Inside a cart's plastic electronics box, one carrier holds the boards and the battery clear of the floor. From the box's centre, in mm, four bosses with M4 threads, 5 deep, stand 4 above the floor at (±93, ±113). Posts of 14 diameter stand at x = ±107 and y = 0 and ±142. The control board fixes on a 150 × 80 pattern about (5, 73), two motor drivers on 64 × 47 patterns about (-50, -5) and (32, -5), and the battery's holder at (-36, -90) and (44, -90), all M3. The boards need air beneath them. The battery weighs 1.3 kg and covers 134 × 80; allow five times its weight for jolts. The box is dry, and 100 are needed yearly.

Everything fixes to one plane, so a flat sheet is enough: 2 mm 5052, laser cut, with no folds.

The posts' inner edges are 100 mm from the centre line. At 199 mm wide the sheet passes them with 0.5 mm each side; it is 262 mm long, with 5 mm corners. Four 4.5 mm holes meet the bosses. An M4 × 6 screw then enters 4 mm and cannot bottom in the 5 mm thread.

The other fourteen holes are 4.2 mm, for pressed-in M3 hardware: twelve standoffs for the boards and two nuts for the battery's holder. The boards can then be screwed down from above with the sheet already in the box.

A jolt loads the battery with about 65 N. Over the 186 mm between bosses that is 3 N m; on the 80 mm width under the battery it gives some 57 MPa, well within this alloy.

The model, in FreeCAD:

```python
"""Tray."""

import FreeCAD as App
import Part
from FreeCAD import Vector

SHEET = 2
CLEAR = {3: 3.4, 4: 4.5, 5: 5.5, 6: 6.6, 8: 8.4}
CLINCH_HOLE = {3: 4.2, 5: 6.4, 8: 10.5}
BOX_Y = 183
BOX_BOLTS = [(x, y) for x in (-93, 93) for y in (-113, 113)]
TRAY_WIDTH, TRAY_LENGTH, TRAY_CORNER = 199, 262, 5
BATTERY_AT = (4, 93)
CRADLE_SCREWS = 80
BOARD_AT = (5, 256)
BOARD_HOLES = (150, 80)
DRIVERS_AT = ((-50, 178), (32, 178))
DRIVER_HOLES = (64, 47)


def grid(centre, pitches):
    return [(centre[0] + i * pitches[0] / 2, centre[1] + j * pitches[1] / 2) for i in (-1, 1) for j in (-1, 1)]


STANDOFFS = [*grid(BOARD_AT, BOARD_HOLES), *(at for centre in DRIVERS_AT for at in grid(centre, DRIVER_HOLES))]
CRADLE_BOLTS = [(BATTERY_AT[0] + way * CRADLE_SCREWS / 2, BATTERY_AT[1]) for way in (-1, 1)]

tray = Part.makeBox(TRAY_WIDTH, TRAY_LENGTH, SHEET, Vector(-TRAY_WIDTH / 2, -TRAY_LENGTH / 2, 0))
tray = tray.makeFillet(TRAY_CORNER, [e for e in tray.Edges if e.BoundBox.ZLength > SHEET / 2])

holes = [Part.makeCylinder(CLEAR[4] / 2, SHEET + 2, Vector(x, y, -1)) for x, y in BOX_BOLTS]
holes += [
    Part.makeCylinder(CLINCH_HOLE[3] / 2, SHEET + 2, Vector(x, y - BOX_Y, -1)) for x, y in STANDOFFS + CRADLE_BOLTS
]
tray = tray.cut(holes)

result = tray
Part.show(result)
```
